The chassis floor of a bench slide stainer carries frames, drawer walls and water parts. Millimetres from centre (x), front face (y) and bench (z).

- Pass 1,224 N (105 kg plus 36 baths of 0.55 kg) to two cross tubes, 40 wide, at y 145 and 500, tops z 34.
- M4 points on z 36: side frames (outer faces x ±513) x ±498, y 50/300/545; drawer walls x −459/−278.5/139.5/386.5, y 70/460; valve x 455, y 235/265.
- M3 points: catches x −380.75/−356.75/251/275, y 38; cable chain x 18, y 534.
- Drawer fronts, x −443.5 to −294 and 155 to 371, reach back to y 28; other panels to y 12.
- Fingers reach up at x −63 to tilt the screen.
- Rear panel on y 610: M4 at x ±160/±490, z 97.
- Drain pipe, 20 mm, x −380, z 62, lowered in; its plate: M4 at x −404/−356.
- M4 earth stud: x −320, y 590.
- 200 a year.

Nearly all fixings lie on one level, and 200 a year pays for no press tool, so the floor is one laser-cut and bent sheet of 2 mm DC01 steel. It is powder coated once the cross tubes are welded on.

The rear edge turns up 72 mm, to z 106. That brings the screw points for the rear panel and the drain plate into the same piece, and stiffens the edge.

The drawer notches end at y 29, 1 mm behind the fronts. A notch 90 mm wide, running back to y 32, lets fingers reach the screen's lower edge. The drain slot is 22 mm wide and open at the top, so the 20 mm pipe drops in with 1 mm on each side.

An M4 thread cut in this sheet would have under three turns (2 / 0.7 = 2.9). So 27 holes take press-in nuts instead: 5.4 mm holes for M4 and 4.2 mm for M3. The earth stud has a 4 mm hole. Nuts and stud are pressed in before coating, as they grip well only in bare steel. Powder would then clog their threads, and under the earth terminal it would insulate the floor. So the 27 nuts must be plugged and the stud capped before coating, and a 12 mm disc round the stud masked on the top face, to leave bare steel under the terminal's toothed washer.

The model, in build123d:

```python
"""Base."""

import math
from build123d import *

X, Y, Z, CUT = Vector(1, 0, 0), Vector(0, 1, 0), Vector(0, 0, 1), Mode.SUBTRACT
SIDES = (-1, 1)
HALF = 525
BACK = 610
TOP = 582
PANEL = 12
INSET = 3
SILL_Z = 287
SILL_TOP = 308
WALL_Y = 566
STEEL, THIN, LEG = 2, 1.5, 3  # sheet thicknesses; each bend has an inner radius of one thickness
BASE_Z = 36
RIM_Z = 106
UPPER_X, FRAME_X = HALF - INSET, HALF - PANEL - STEEL  # the side covers above the step, inner face of the side frames
BEZEL_X = -63
BEZEL_TOP = 240
BEZEL_GAP = 5
WINDOW_W = 220
WINDOW_Z = 139
TILT_AT = (PANEL + 4, BEZEL_TOP + BEZEL_GAP / 2)
TILT_X = [BEZEL_X + s * 140 for s in SIDES]
PITCH, ROW_PITCH = 66.5, 146
COLUMNS = [-402 + k * PITCH for k in range(12)]
ROWS = [125 + k * ROW_PITCH for k in range(3)]
LOAD = COLUMNS[:2]
UNLOAD = COLUMNS[9:]
WASH = COLUMNS[7:]
DECK_Z = 113
DECK_HALF = 71
TANK_H = 110
PAN_Y = (ROWS[0] - 69.5, ROWS[0] + 69.5)
PAN_TOP = 132
RACK_Z = 139
WIRE = 1.6
HANGER_RISE = 20
V_SEAT = WIRE / 2 * math.sqrt(2)  # the wire's middle above the root of a V
EAR_Z = DECK_Z + TANK_H + V_SEAT - RACK_Z
DRAWERS = {"load": (sum(LOAD) / 2, PITCH + 8.75), "unload": (sum(UNLOAD) / 3, 1.5 * PITCH + 8.75)}
SLIDE_WALLS = [(x + s * half, s) for x, half in DRAWERS.values() for s in SIDES]  # inner face, and the way out
FRONT_T = 28
RUNNER_T = 10
RUNNER_Y = 34
RUNNER_Z = 61
DRAWER_SENSOR_Y = 180
BASIN_Y = (ROWS[0] + DECK_HALF, 492)
BASIN_Z = 84.5
SPLASH = (25, 250)
MANIFOLD = 25
DRAIN_AT = (-380, 440)
DRAIN_Z = 62
DRAIN_D = 20
SEAL_T = 1.5
WATER_Z = BASIN_Z - SEAL_T - MANIFOLD / 2
HOSE_X = (420, 480)
VALVE_AT = Vector(HOSE_X[1], 250, WATER_Z)
HOOK_X, HOOK_Y = COLUMNS[0], ROWS[2]
ARM_X = HOOK_X + 105  # outer face of the arm cover
X_RANGE, Y_RANGE, Z_RANGE = (-6, 752), (-295, 3), (-123, 2)
RAIL_H = 13
CARRIAGE_L = 35
ANGLE_T = 6
FRONT_BEAM_Y = (9, 49)
REAR_BEAM_TOP = 270
FRONT_BEAM_TOP, FRONT_RAIL_Y, REAR_RAIL_Y = SILL_Z + ANGLE_T, 40, 502
FRONT_CAR, REAR_CARS = [ARM_X - 24], [ARM_X - 55, ARM_X - 5]
X_BELT_Y, X_MOTOR, X_IDLER, X_TEETH = 532, -450, 483, 36
Y_BELT_Z, Y_MOTOR, Y_IDLER, Y_TEETH, Y_SPACER = 388, 520, 50, 20, 25
ARM_Y = (23, 551)
ARM_Z = (340, 410)
ARM_T = 12
ARM_FACE, Y_RAIL_Z, Y_CAR = ARM_X - THIN - ARM_T, 355, HOOK_Y + 8
HEAD_T = 8
HEAD_Y = (HOOK_Y - 5, HOOK_Y + 50)
HEAD_BACK = ARM_FACE - RAIL_H
HEAD_FACE, Z_RAIL_Y, Z_CAR = HEAD_BACK - HEAD_T, HOOK_Y + 33, 460
TOWER_W = 86
TOWER_Y = HOOK_Y - 82
BLOCK_T = 30
MODULE = 1
PINION_TEETH = 24
HOOK_FACE = HEAD_FACE - RAIL_H - BLOCK_T
GEAR_RACK_H = 12
GEAR_RACK_Z = (367, 507)
GEAR_Y = HOOK_Y + 9
PINION_Z = 375
PITCH_LINE = HOOK_FACE + GEAR_RACK_H - MODULE
PINION_X, Z_MOTOR_Y = PITCH_LINE + MODULE * PINION_TEETH / 2, HEAD_Y[0] - STEEL
CARRY = 117  # lift of a rack in transit
HOOK_V = RACK_Z + EAR_Z + HANGER_RISE + CARRY - V_SEAT
FORK_Z = (RACK_Z + CARRY, RACK_Z + CARRY + 12, HOOK_V + 9, HOOK_V + 23)
CLAMP_X = ARM_X - 30
CLAMP_SCREWS = 15
X_CHAIN = dict(at=(30, 534, BASE_Z), end=ARM_X - 30, high=15, wide=24, r=38)
Y_CHAIN = dict(at=(ARM_X - 9, 230, ARM_Z[1]), end=HOOK_Y - 45, high=10, wide=12, r=15)
HOOD_T = 5
HOOD_R = 170
HOOD_LEAN = 3
HOOD_NOSE = -5
HOOD_CENTRE = (HOOD_NOSE + HOOD_R, TOP - HOOD_R)
LEAN = Vector(0, -math.sin(math.radians(HOOD_LEAN)), math.cos(math.radians(HOOD_LEAN)))  # up the hood's front
OUT = X.cross(LEAN)
KNEE = Vector(0, *HOOD_CENTRE) + OUT * HOOD_R  # where the straight front meets the curve
HANDLE_AT = KNEE - LEAN * 49
HANDLE_L = 96
HINGE_AT = (WALL_Y - 0.5, TOP + 4)
HINGE_X = (-400, 0, 400)
STRUT_FOOT = (520, 345)
FLAG_AT = (474, 517)
BAY_Y = WALL_Y + STEEL
SUPPLY_AT = (-290, 215)
BOARD_AT = (-30, 190)
FAN_AT = (280, 335)
EARTHS = {  # studs, each with a toothed washer under its terminal: the sheet, where, the way off its face, and the way of the wire
    "stud": ("Rear wall-1", Vector(-470, BAY_Y, 310), Y, -Z), "supply stud": ("Rear wall-1", Vector(-430, BAY_Y, 310), Y, -Z), "wall": ("Rear wall-1", Vector(-220, BAY_Y, 70), Y, -X),
    "bond": ("Base-1", Vector(-320, 590, BASE_Z), Z, X), "panel": ("Rear panel-1", Vector(-320, BACK, 125), -Y, X)}
BOARD_T = 1.6
STANDOFF = 6
BOARD_POSTS = [*[(85 * i, 45 * j) for i in SIDES for j in SIDES], (7, -34)]  # the fifth carries the sockets
FAN_T = 25
FAN_HOLES = 105
FAN_POST = 16
FILTER_AT = (FAN_AT[0], 192)
FILTER = (320, 150, 25)
SENSOR_HOLE = (146, 92)


def place(at, z=Z, x=None):
    return Plane(at, x_dir=x, z_dir=z).location


def grid(at, u, v):
    return [Vector(at) + u * (i / 2) + v * (j / 2) for i in SIDES for j in SIDES]


def guide(cars, along, up, travel, pitch):
    first, last = Vector(cars[0]) + along * travel[0], Vector(cars[-1]) + along * travel[1]
    return dict(at=(first + last) / 2, along=along, up=up, length=(last - first).length + CARRIAGE_L - 1, cars=[Vector(c) for c in cars], pitch=pitch)


def rail_holes(g):
    count = int((g["length"] - 16) // g["pitch"])
    return [g["at"] + g["along"] * g["pitch"] * (k - count / 2) for k in range(count + 1)]


GUIDES = {"Front rail": guide([(x, FRONT_RAIL_Y, FRONT_BEAM_TOP) for x in FRONT_CAR], X, Z, X_RANGE, 75),
          "Rear rail": guide([(x, REAR_RAIL_Y, REAR_BEAM_TOP) for x in REAR_CARS], X, Z, X_RANGE, 75),
          "Arm rail": guide([(ARM_FACE, Y_CAR, Y_RAIL_Z)], Y, -X, Y_RANGE, 75),
          "Lift rail": guide([(HEAD_FACE, Z_RAIL_Y, Z_CAR)], Z, -X, Z_RANGE, 25)}
IDLERS = [place((X_IDLER, X_BELT_Y, REAR_BEAM_TOP), Z, -X), place((ARM_FACE, Y_IDLER, Y_BELT_Z), -X, Y)]
CLAMPS = [place((CLAMP_X, X_BELT_Y - X_TEETH / math.pi, REAR_BEAM_TOP + RAIL_H), -Z, -X), place((HEAD_BACK, Y_CAR, Y_BELT_Z - Y_TEETH / math.pi), X, Y)]
MOTORS = [place((X_MOTOR, X_BELT_Y, REAR_BEAM_TOP - ANGLE_T), Z, -Y), place((ARM_FACE - Y_SPACER, Y_MOTOR, Y_BELT_Z), X, -Y), place((PINION_X, Z_MOTOR_Y, PINION_Z), Y, X)]
AIM, PERCH = Vector(0, 1, -1).normalized(), Vector(0, 44.5, SILL_Z - 2 * THIN)  # the axis of the brackets' bend
PERCHES, SENSOR_AT = LOAD + UNLOAD, PERCH + AIM * 2 * THIN + AIM.cross(X) * 10
SENSORS = {**{f"rack {k + 1}": place(SENSOR_AT + X * x, AIM, X if x < 0 else -X) for k, x in enumerate(PERCHES)},
           "load": place((SLIDE_WALLS[1][0], DRAWER_SENSOR_Y, SENSOR_HOLE[1]), -X, -Y), "unload": place((SLIDE_WALLS[2][0], DRAWER_SENSOR_Y, SENSOR_HOLE[1]), X, -Y),
           "x home": place((ARM_X - 78, X_BELT_Y, REAR_BEAM_TOP), Z, -X), "y home": place((ARM_FACE, HEAD_Y[1] - 1, ARM_Z[1] - 6), -X, Y),
           "z home": place((HEAD_FACE, GEAR_Y - 2, GEAR_RACK_Z[1] - 7), -X, -Y), "hood": place((FLAG_AT[0], WALL_Y, FLAG_AT[1]), -Y, -X)}


def on(location, *points):
    return [(location * Pos(p)).position for p in points]


def seats(name, grip):
    g = GUIDES[name]
    return [p for c in g["cars"] for p in grid(c + g["up"] * (RAIL_H + grip), g["along"] * 15, g["along"].cross(g["up"]) * 20)]


def motor_holes(k, grip):
    return on(MOTORS[k], *grid((0, 0, grip), X * 31, Y * 31))  # NEMA 17


def fix(kind, d, length, way, points):
    """Like screws: each has its head's seat at a point, and its head toward way."""
    return [(f"{kind} screw M{d}x{length}" if kind != "Tapping" else f"Tapping screw {d}x{length}", d, length, Vector(way), Vector(p)) for p in points]


def sensor_screws(*names):
    return [s for n in names for s in fix("Cap", 3, 8 if "rack" in n else 10, Plane(SENSORS[n]).z_dir, on(SENSORS[n], (-6, 0, 4.8)))]


FLANGE_Z, POST_Y = BASE_Z + STEEL, PANEL + STEEL
SCREWS = {
    "frames": fix("Button", 4, 6, Z, [(s * 498, y, FLANGE_Z) for s in SIDES for y in (50, 300, 545)]),
    "slide walls": fix("Button", 4, 6, Z, [(x + s * 15, y, FLANGE_Z) for x, s in SLIDE_WALLS for y in (70, 460)]),
    "pan": fix("Button", 4, 6, Y, [(x + s * 15, PAN_Y[0] + THIN, PAN_TOP + 13) for x, s in SLIDE_WALLS[1:3]]),
    "basin": fix("Button", 4, 8, -Y, [(x + PITCH / 2, BASIN_Y[1] - THIN, SPLASH[1] - 10) for x in WASH[::3]]),
    "drain": fix("Button", 4, 8, Y, [(DRAIN_AT[0] + s * 24, BACK + STEEL, DRAIN_Z) for s in SIDES]),
    "valve": fix("Button", 4, 6, Z, [(VALVE_AT.X - 25, VALVE_AT.Y + s * 15, FLANGE_Z) for s in SIDES]),
    "front beam": fix("Button", 4, 10, Z, [(s * 494, y, FRONT_BEAM_TOP) for s in SIDES for y in (26, 41)]),
    "rear beam": fix("Button", 4, 10, Z, [(s * 499, y, REAR_BEAM_TOP) for s in SIDES for y in (514, 540)]),
    **{name: fix("Cap", 3, 8, g["up"], [p + g["up"] * 3.5 for p in rail_holes(g)]) for name, g in GUIDES.items()},
    "front foot": fix("Button", 3, 6, Z, seats("Front rail", LEG)),
    "rear foot": fix("Button", 3, 6, Z, seats("Rear rail", LEG)),
    "head": fix("Cap", 3, 12, -X, seats("Arm rail", HEAD_T + 1)),
    "hook": fix("Cap", 3, 35, -X, seats("Lift rail", BLOCK_T + STEEL)),
    "x motor": fix("Button", 3, 10, Z, motor_holes(0, ANGLE_T)),
    "y motor": fix("Countersunk", 3, 40, X, motor_holes(1, Y_SPACER + ARM_T)),
    "z motor": fix("Button", 3, 6, Y, motor_holes(2, STEEL)),
    "x idler": fix("Button", 4, 8, Z, on(IDLERS[0], (22, 0, LEG), (32, 0, LEG))),
    "y idler": fix("Button", 4, 8, -X, on(IDLERS[1], (22, 0, LEG), (32, 0, LEG))),
    "x clamp": fix("Tapping", 2.9, 9.5, Z, on(CLAMPS[0], *[(s * CLAMP_SCREWS / 2, 5.5, -LEG) for s in SIDES])),
    "y clamp": fix("Tapping", 2.9, 16, -X, on(CLAMPS[1], *[(s * CLAMP_SCREWS / 2, 5.5, -HEAD_T) for s in SIDES])),
    "legs": [s for y, way in zip(ARM_Y, (-Y, Y)) for s in fix("Button", 4, 12, way, [Vector(ARM_FACE + ARM_T / 2, y, z) + way * LEG for z in (350, 400)])],
    "arm cover": fix("Button", 3, 6, X, [(ARM_X, y, z) for y, z in ((33, 388), (60, 364), (335, 404), (335, 368), (524, 377), (543, 390))]),
    "carrier": fix("Button", 3, 6, Y, [(X_CHAIN["end"] + s * 10, ARM_Y[1] + LEG + STEEL, 310) for s in SIDES]),
    "lift bracket": fix("Button", 3, 10, -Y, [(HEAD_BACK - HEAD_T / 2, Z_MOTOR_Y, z) for z in (333, 417)]),
    "guide": fix("Button", 3, 8, Y, [(HEAD_BACK - HEAD_T / 2, HEAD_Y[1] + STEEL, z) for z in (FORK_Z[3] - 58, FORK_Z[3] - 8)]),
    "gear rack": fix("Button", 3, 6, -X, [(HOOK_FACE - STEEL, GEAR_Y, z) for z in (380, 436, 492)]),
    "tower": fix("Button", 3, 8, Y, [(HEAD_BACK - HEAD_T / 2, HEAD_Y[1] + THIN, z) for z in (492, 508)]),
    "cheeks": fix("Button", 3, 5, -Y, [(ARM_X - TOWER_W / 2 + s * 28, TOWER_Y, z) for s in SIDES for z in (468, 492)]),
    "x chain": fix("Button", 3, 6, Z, [Vector(X_CHAIN["at"]) + (-12, 0, 2)]),
    "y chain": fix("Button", 3, 6, Z, [Vector(Y_CHAIN["at"]) + (0, 12, 2)]),
    "perches": fix("Button", 3, 6, -Z, [(x + s * 15.5, 35, SILL_Z - THIN) for x in PERCHES for s in SIDES]),
    "rack sensors": sensor_screws(*list(SENSORS)[:5]), "drawer sensors": sensor_screws("load", "unload"),
    **{name: sensor_screws(name) for name in ("x home", "y home", "z home", "hood")},
    "sill": fix("Button", 3, 6, Z, [(x, FRONT_BEAM_Y[0] + ANGLE_T / 2, SILL_TOP) for x in (-480, -160, 160, 480)]),
    "posts": fix("Button", 4, 8, Y, [(x + s * 15, POST_Y, z) for x, s in SLIDE_WALLS for z in (80, 240)]),
    "corners": fix("Button", 4, 8, Y, [(s * 498, POST_Y, z) for s in SIDES for z in (80, 240)]),
    "tilt fixed": fix("Button", 4, 8, Y, [(x + s * 12, POST_Y, TILT_AT[1] + 13) for x in TILT_X for s in SIDES]),
    "tilt leaves": fix("Button", 4, 8, Y, [(x + s * 12, POST_Y, TILT_AT[1] - 13) for x in TILT_X for s in SIDES]),
    "screen": fix("Button", 4, 8, Y, grid((BEZEL_X, POST_Y, WINDOW_Z), X * (WINDOW_W + 30), Z * 110)),
    **{f"{name} front": fix("Button", 4, 8, Y, grid((x, FRONT_T + STEEL, 177), X * (2 * half - 60), Z * 54)) for name, (x, half) in DRAWERS.items()},
    **{f"{name} strike": fix("Tapping", 2.9, 9.5, Y, [(x + s * 12, FRONT_T + 1.2, BASE_Z + 8) for s in SIDES]) for name, (x, half) in DRAWERS.items()},
    **{f"{name} tray": [c for s in SIDES for c in fix("Button", 4, 5, -X * s, [(x + s * (half - RUNNER_T - STEEL), RUNNER_Y + y, RUNNER_Z) for y in (35, 265)])] for name, (x, half) in DRAWERS.items()},
    "runners": [c for x, s in SLIDE_WALLS for c in fix("Button", 4, 5, X * s, [(x + s * STEEL, RUNNER_Y + y, RUNNER_Z) for y in (60, 280)])],
    "catches": fix("Button", 3, 8, Z, [(x + s * 12, FRONT_T + 10, BASE_Z + 3) for x, half in DRAWERS.values() for s in SIDES]),
    "wall": fix("Button", 4, 6, Y, [(s * 498, BAY_Y, z) for s in SIDES for z in (125, 275, 420)]),
    "supply": fix("Button", 4, 5, -Y, grid((SUPPLY_AT[0], WALL_Y, SUPPLY_AT[1]), X * 150, Z * 50)),
    "board": fix("Button", 3, 6, Y, [(BOARD_AT[0] - x, BAY_Y + STANDOFF + BOARD_T, BOARD_AT[1] + y) for x, y in BOARD_POSTS]),
    "filter box": fix("Button", 4, 6, Y, grid((FILTER_AT[0], BAY_Y + THIN, FILTER_AT[1] - 12), X * (FILTER[0] + 16), Z * 110)),
    "fan": fix("Countersunk", 4, 35, Y, grid((FAN_AT[0], BAY_Y + FAN_POST + FAN_T, FAN_AT[1]), X * FAN_HOLES, Z * FAN_HOLES)),
    "rear panel": fix("Button", 4, 6, Y, [(x, BACK + THIN, z) for z in (RIM_Z - 9, TOP - 13) for x in (-490, -160, 160, 490)]),
    "door": fix("Button", 3, 5, Y, grid((FILTER_AT[0], BACK + 2 * THIN, FILTER_AT[1]), X * (FILTER[0] + 18), Z * 100)),
    "covers": [c for s in SIDES for c in fix("Button", 4, 14, X * s, [(s * UPPER_X, y, z) for y, z in ((80, 227), (180, 227), (480, 267))])],
    "hood leaves": fix("Button", 4, 12, Z, [(x + s * 16, HINGE_AT[0] - 21, TOP + STEEL) for x in HINGE_X for s in SIDES]),
    "wall leaves": fix("Button", 4, 6, Z, [(x + s * 16, HINGE_AT[0] + 21, TOP + STEEL) for x in HINGE_X for s in SIDES]),
    "struts": [c for s in SIDES for c in fix("Button", 5, 8, X * s, [(s * (FRAME_X + STEEL), *STRUT_FOOT)])],
    "handle": fix("Button", 4, 12, -OUT, [HANDLE_AT - OUT * (HOOD_T + 0.8) + X * (s * HANDLE_L / 2) for s in SIDES]),
}
CLINCH = {3: (4.2, 6.3, 1.5), 4: (5.4, 7.9, 2), 6: (8.7, 11, 4)}  # shank, body, height


def block(x, y, z, mode=Mode.ADD):
    with Locations(tuple(sum(span) / 2 for span in (x, y, z))):
        Box(*[abs(b - a) for a, b in (x, y, z)], mode=mode)


def about(middle, size):
    return middle - size / 2, middle + size / 2


def prism(axis, span, corners, mode=Mode.ADD):
    """An outline on the two other axes, drawn along axis; a corner's third number is its radius."""
    plane = {"x": Plane.YZ.offset(span[0]), "y": Plane.XZ.offset(-span[0]), "z": Plane.XY.offset(span[0])}[axis]
    with BuildSketch(plane) as outline:
        Polygon(*[c[:2] for c in corners], align=None)
        for u, v, r in [c for c in corners if len(c) == 3]:
            fillet(outline.vertices().sort_by_distance((u, v))[0], r)
    extrude(outline.sketch, span[1] - span[0], dir={"x": X, "y": Y, "z": Z}[axis], mode=mode)


def rounded(u, v, r):
    return [(u[0], v[0], r), (u[1], v[0], r), (u[1], v[1], r), (u[0], v[1], r)]


def rods(points, way, d, length, mode=Mode.ADD):
    with Locations(*[place(p, way) for p in points]):
        Cylinder(d / 2, length, align=(Align.CENTER, Align.CENTER, Align.MIN), mode=mode)


def flange(corner, along, back, out, long, t=STEEL, r=None):
    """A square bend and its leg. The outer corner runs from corner by along; the sheet lies toward back, the leg stands long toward out."""
    r = r or t
    with BuildSketch(Plane(corner, x_dir=back, z_dir=back.cross(out))) as section:
        with Locations((r + t, r + t)):
            Circle(r + t)
            Circle(r, mode=CUT)
        Rectangle(r + t, r + t, align=Align.MIN, mode=Mode.INTERSECT)
        with Locations((0, r + t)):
            Rectangle(t, long - r - t, align=Align.MIN)
    extrude(section.sketch, along.length, dir=along)


def holes(keys, tool, shift=(0, 0, 0), mode=CUT):
    add([place(at - shift, way) * tool(name, d, length) for key in keys for name, d, length, way, at in SCREWS[key]], mode=mode)


def pin(d, length, top=0):
    return Solid.make_cylinder(d / 2, length, Plane((0, 0, top - length)))


def nut_seats(*keys, shift=(0, 0, 0)):
    holes(keys, lambda name, d, length: pin(CLINCH[d][0], length), shift)


def earth_seats(host):
    for sheet, at, way, _ in EARTHS.values():
        if sheet == host:
            rods([at], -way, 4, STEEL, CUT)


def slots(points, along, way, w, length, depth):
    with BuildSketch(*[Plane(p, x_dir=along, z_dir=way) for p in points]) as outline:
        SlotOverall(length, w)
    extrude(outline.sketch, depth, dir=way, mode=CUT)


edge, z = FRAME_X + STEEL, (BASE_Z - STEEL, BASE_Z)
with BuildPart() as base:
    block((-edge, edge), (PANEL, BACK - 2 * STEEL), z)
    for x, half in DRAWERS.values():
        block(about(x, 2 * half), (0, FRONT_T + 1), z, CUT)
    prism("z", z, rounded(about(BEZEL_X, 90), (0, PANEL + 20), 8), CUT)  # for the fingers that tilt the screen
    flange((-edge, BACK, z[0]), X * 2 * edge, -Y, Z, RIM_Z - z[0])
    slots([(DRAIN_AT[0], BACK, RIM_Z)], Z, -Y, DRAIN_D + 2, 2 * (RIM_Z - DRAIN_Z) + DRAIN_D + 2, STEEL)
    earth_seats("Base-1")
    nut_seats("frames", "slide walls", "valve", "drain", "catches", "x chain", "rear panel")

result = base.part
```
